A toy robot's handlebar is a cross axle with pieces threaded on it. On each side a short beam, 7.8 mm thick and 7.4 mm high, needs a holder that flanks it on the bar and gives the child a place for extras.

Datum: the bar's centreline, at the beam's middle plane.

- The bar is 4.75 mm across, with arms of 1.83 mm. Grip it on both sides of the beam.
- Neighbours on the bar start 8.2 mm inboard and 8.1 mm outboard.
- The beam has a spare hole 8 mm ahead of the bar. Provide a second axle seat in line with it.
- Provide a free pin hole (for a 4.8 mm pin with 6 mm collar, whose ridges start 7.05 mm from the collar's middle and snap in behind the hole) along the driving direction, centred 8 mm below and 4 mm ahead. A pin pulls out at up to 15 N.
- 200,000 a year, for indoor play.

A fork does it: two cheeks, each 3.8 mm thick, with 8.2 mm between them for the 7.8 mm beam. Over the cheeks it measures 15.8 mm, which fits between the neighbours on the bar. Each cheek is long enough for two cross holes 8 mm apart, so the second axle seat costs no extra piece.

The cheeks meet in a yoke that ends in an eye, 7.8 mm across and as thick, with the free pin hole. That hole stands square to the axles. A small pocket on each side of the eye, in both faces, thins the yoke where it would be thickest.

In the mould the pin hole lies along the pull, and side cores pass through both cheeks, so their cross holes line up. ABS has the spring for cross holes that grip the bar by 0.03 mm.

The model, in CadQuery:

```python
"""Split block. Two cheeks with axle holes along X, over an eye with a pin hole along Z.
Y is up and Z points to the rear. The origin lies midway between the axle holes, 4 mm ahead of the bar's centreline."""

import math
import cadquery as cq

PITCH = 8
BEAM_W, BEAM_T = 7.4, 7.8
HOLE_D, HOLE_TAPER, SEAT_D, SEAT_DEPTH = 4.9, 0.03, 6.2, 0.8
FACE_GAP = (PITCH - BEAM_T) / 2
CROSS_D = 4.85
CROSS_TIGHT_D = 4.72
CROSS_ARM = 1.88
YOKE_POCKET_D, YOKE_POCKET_X, YOKE_POCKET_Y = 1.4, 4.2, -5.7
LEAD_IN, DRAFT, FINE_DRAFT = 0.3, 1, 0.6
WEB_T = 1.6


def turned(points):
    """A solid of revolution about Z through (radius, z)."""
    return cq.Workplane("XZ").polyline(points).close().revolve(360, (0, 0), (0, 1))


def drafted_disc(d, x, y, z0, z1, angle=DRAFT):
    """The disc at z0, narrowing toward z1."""
    height = abs(z1 - z0)
    tip = d / 2 - height * math.tan(math.radians(angle))
    way = math.copysign(1, z1 - z0)
    return cq.Workplane(obj=cq.Solid.makeCone(d / 2, tip, height, cq.Vector(x, y, z0), cq.Vector(0, 0, way)))


def polar(radius, degrees, about=(0, 0)):
    return about[0] + radius * math.cos(math.radians(degrees)), about[1] + radius * math.sin(math.radians(degrees))


def pin_hole():
    """Kit pin hole along Z, counterbored from both faces."""
    land, out = BEAM_T / 2 - SEAT_DEPTH, PITCH / 2
    waist, mouth = (HOLE_D - HOLE_TAPER) / 2, (HOLE_D + HOLE_TAPER) / 2
    seat = SEAT_D / 2 - HOLE_TAPER
    half = [(mouth, land), (seat, land), (SEAT_D / 2, out), (0, out)]
    return turned([*[(r, -z) for r, z in reversed(half)], (waist, 0), *half])


def cross_bar(d, arm, reach):
    """A bar with rounded ends, d across along X, reaching both ways along Z."""
    return (
        cq.Workplane("XY")
        .circle(d / 2)
        .extrude(reach, both=True)
        .intersect(cq.Workplane("XY").box(2 * d, arm, 4 * reach))
    )


def straight_cross_hole(length=BEAM_T, mouths=(-1, 1), tight=CROSS_TIGHT_D):
    """Kit axle hole along Z, with a lead-in at each mouth."""
    reach = length / 2 + FACE_GAP
    hole = cross_bar(CROSS_D, CROSS_ARM, reach).union(
        cross_bar(tight, CROSS_ARM, reach).rotate((0, 0, 0), (0, 0, 1), 90)
    )
    for way in mouths:
        lead_in = cq.Solid.makeCone(
            CROSS_ARM * 0.68,
            CROSS_ARM * 0.68 + LEAD_IN + FACE_GAP,
            LEAD_IN + FACE_GAP,
            cq.Vector(0, 0, way * (length / 2 - LEAD_IN)),
            cq.Vector(0, 0, way),
        )
        hole = hole.union(cq.Workplane(obj=lead_in))
    return hole


inner, outer, r = PITCH / 2 + FACE_GAP, PITCH - FACE_GAP, BEAM_W / 2

# yoke, drafted both ways from its parting at z = 0
part = (
    cq.Workplane("XY")
    .polyline([
        (outer, -r + 1), (-outer, -r + 1), (-outer, -r),
        polar(r, 195, (0, -PITCH)), polar(r, -15, (0, -PITCH)), (outer, -r),
    ])
    .close()
    .extrude(BEAM_T / 2, both=True, taper=DRAFT)
)

# gap between the cheeks, widening toward each face
flare = BEAM_T / 2 * math.tan(math.radians(DRAFT))
for face in (-1, 1):
    gap = (
        cq.Workplane("XY", origin=(0, 0, face * BEAM_T / 2))
        .rect(2 * (inner + flare), PITCH + 2 * flare)
        .extrude(-face * BEAM_T / 2, taper=DRAFT)
    )
    part = part.cut(gap)

# eye
for face in (-1, 1):
    part = part.union(drafted_disc(BEAM_T, 0, -PITCH, 0, face * BEAM_T / 2))

# cheeks
cheek_outline = cq.Workplane("YZ").slot2D(PITCH + BEAM_W, BEAM_W, 90).extrude(2 * PITCH, both=True)
for side in (-1, 1):
    cheek = (
        cq.Workplane("XY", origin=(side * (inner + outer) / 2, 0, 0))
        .rect(outer - inner, 2 * (r + 1))
        .extrude(PITCH, both=True, taper=FINE_DRAFT)
        .intersect(cheek_outline)
    )
    part = part.union(cheek)

part = part.cut(pin_hole().translate((0, -PITCH, 0)))

for face in (-1, 1):  # coring beside the eye
    for x in (-YOKE_POCKET_X, YOKE_POCKET_X):
        part = part.cut(drafted_disc(YOKE_POCKET_D, x, YOKE_POCKET_Y, face * BEAM_T / 2, face * WEB_T / 2))

axle_hole = straight_cross_hole(2 * outer).rotate((0, 0, 0), (0, 1, 0), 90)
for z in (-1, 1):
    part = part.cut(axle_hole.translate((0, 0, z * PITCH / 2)))

result = part
```
